- Hangs a bay door from a robot's roof plate and turns it through 90 degrees.
- Datum: the roof plate's top, on the hinge axis. The plate is 4.76 thick.
- Plain bush in the plate: bore 16, from z -5 to +1, flanged on top.
- Lever above: 7.94 thick, bore 15, lying on the bush's flange, with a 4 mm cross hole at mid-thickness.
- Door carrier below: steel ear, top at z -20.8, rounded to radius 19, with an 8 mm bore and four 5.5 holes evenly spaced on a radius of 14. With the door flush, two of them lie in line with the lever's cross hole, seen from above.
- The door must be set flush during assembly, and then have no play against the lever.
- Worst load: 17.4 N m between door and lever, with 547 N sideways on the lever at z 12.
- Indoors, no lubrication. 2,000 a year.

Everything lies on one axis, so I turn it from 303 stainless bar, which runs dry in the bush without rusting.

From the top: a 14.97 seat for the lever, a 15.96 journal, a flange of 38 and a short 7.96 pilot for the carrier's bore. The journal's shoulder is level with the bush's flange, so the lever lies on the bush and carries the door.

A 4 mm cross hole takes a spring pin through the lever, without play. At that hole 547 N bends the seat by 4 N m, about 22 MPa, and the torque puts a similar shear in the journal.

The flange is 7.2 thick, with four M5 threads. Each sees 17.4/(4 x 0.014) = 311 N. The carrier's 5.5 holes let the door turn about 1 degree before they are tightened, roughly 3 mm at its free edge, which sets it flush.

The model, in CadQuery:

```python
"""Upper spindle. The door hangs from it, and its lever lies on the bush."""

import cadquery as cq

PLATE = 4.76
HEAVY_PLATE = 7.94
DOOR_MID = 580
CARRIER_HIGH = 262
EAR_R, EAR_SCREW_R, EAR_BORE = 19, 14, 8  # four screws hold a carrier's ear to its spindle's flange
LID_LOW = 858
FLOOR_Z, ROOF_Z = 305, LID_LOW
ROOF_TOP = ROOF_Z + PLATE
LEVER_Z = 1
SPINDLE_D = 16
LEVER_BORE = 15
CROSS_PIN_D = 4
LINK_Z = LEVER_Z + HEAVY_PLATE

JOURNAL_D = SPINDLE_D - 0.04
LEVER_SEAT_D = LEVER_BORE - 0.03
EAR_PILOT = (EAR_BORE - 0.04, 3)
LOWER_FOOT, UPPER_FOOT = FLOOR_Z - DOOR_MID + CARRIER_HIGH, DOOR_MID + CARRIER_HIGH - ROOF_TOP  # where each meets its door carrier
FLANGE_T, CROSS_PIN_Z = -PLATE - 1 - LOWER_FOOT, LEVER_Z + HEAVY_PLATE / 2
foot = UPPER_FOOT

shaft = (
    cq.Workplane("XY", origin=(0, 0, foot))
    .circle(EAR_R)
    .extrude(FLANGE_T)
    .faces(">Z")
    .workplane()
    .circle(JOURNAL_D / 2)
    .extrude(LEVER_Z - foot - FLANGE_T)
    .faces(">Z")
    .workplane()
    .circle(LEVER_SEAT_D / 2)
    .extrude(LINK_Z - LEVER_Z)
    .faces("<Z")
    .workplane()
    .circle(EAR_PILOT[0] / 2)
    .extrude(EAR_PILOT[1])
    .faces(">Z or <Z")
    .edges()
    .chamfer(0.5)
)

flange_screws = (
    cq.Workplane("XY", origin=(0, 0, foot))
    .polarArray(EAR_SCREW_R, 0, 360, 4)
    .circle(5 / 2)
    .extrude(FLANGE_T)
)
cross_pin = (
    cq.Workplane("XZ", origin=(0, 0, CROSS_PIN_Z))
    .circle(CROSS_PIN_D / 2)
    .extrude(EAR_R, both=True)
)

result = shaft.cut(flange_screws).cut(cross_pin)
```
